This hub joins a track's sprocket disc to the shaft of a hydraulic motor. Stations are from the disc's middle, outboard positive.

- Shaft: taper 1:10, 40 mm thick at -25 and ending at +13, then an M24 x 2 thread. Key 10 mm wide, its top 22 mm from the axis.
- A washer, 50 mm across, and a nut at 600 N m pull the hub on. The washer must bear on the hub alone.
- Disc: 20 mm thick, of wear plate, with a bore of 68.4 mm; it becomes one piece with the hub.
- The motor's fixed nose begins at -27.
- Torque: 1,080 N m, peak 1,350, in both directions.
- It must come off for a new sprocket. 400 a year.

The taper carries the torque, so its fit decides everything. The nut pulls with about 125 kN, and at a friction of 0.12 the taper holds some 1,670 N m, above the peak. The key is a reserve; its slot, 10 mm wide and 22.3 mm to the top, leaves 0.3 mm over the key.

Such pressure asks for a strong steel, so I turn the hub from 42CrMo4. It is preheated for welding, and the taper is finished afterwards, since welding would distort it.

A 68 mm spigot goes through the disc and stands 4 mm proud for a weld in front. A 100 mm boss, 15 mm thick, backs the disc and takes the second weld. It ends 2 mm from the motor's nose.

The bore is 0.06 mm smaller than the shaft, so the nut draws the hub 0.6 mm up the taper. It then still stands 1 mm past the taper's end, and the washer bears on it alone.

CAD program (FreeCAD, mm):

```python
"""Sprocket hub."""

import FreeCAD as App
import Part
from FreeCAD import Vector

THICK_T = 20
SPROCKET_T = THICK_T
SPIGOT_D = 68
BOSS_D = 100
TAPER_D, TAPER, TAPER_L = 40, 1 / 10, 38  # wheel motor's shaft; the hub's taper is finished after welding
TAPER_END = SPROCKET_T / 2 + 3
HUB_DRAW = 0.6  # the nut pulls the hub this far up the dry taper to its place, and 0.2 further on an oily one
HUB_TAPER_D = TAPER_D - TAPER * HUB_DRAW
HUB_PROUD = 1  # the tightened hub still stands past the taper, so that the washer bears on it alone
HUB_FRONT = TAPER_END + HUB_PROUD
HUB_BACK = TAPER_END - TAPER_L
KEY_W = 10
KEYWAY_TOP = 22.3


def half_section(*points):
    """The half section (radius, z) of a round piece, to revolve about Z."""
    corners = [Vector(r, 0, z) for r, z in points]
    return Part.Face(Part.makePolygon(corners + corners[:1]))


hub = half_section((HUB_TAPER_D / 2, HUB_BACK), (BOSS_D / 2 - 1, HUB_BACK), (BOSS_D / 2, HUB_BACK + 1), (BOSS_D / 2, -SPROCKET_T / 2),
                   (SPIGOT_D / 2, -SPROCKET_T / 2), (SPIGOT_D / 2, HUB_FRONT - 1), (SPIGOT_D / 2 - 1, HUB_FRONT),
                   ((HUB_TAPER_D - TAPER * (HUB_FRONT - HUB_BACK)) / 2, HUB_FRONT)).revolve(Vector(0, 0, 0), Vector(0, 0, 1), 360)
hub = hub.cut(Part.makeBox(KEYWAY_TOP, KEY_W, 2 * TAPER_L, Vector(0, -KEY_W / 2, -TAPER_L)))

result = hub
Part.show(result)
```
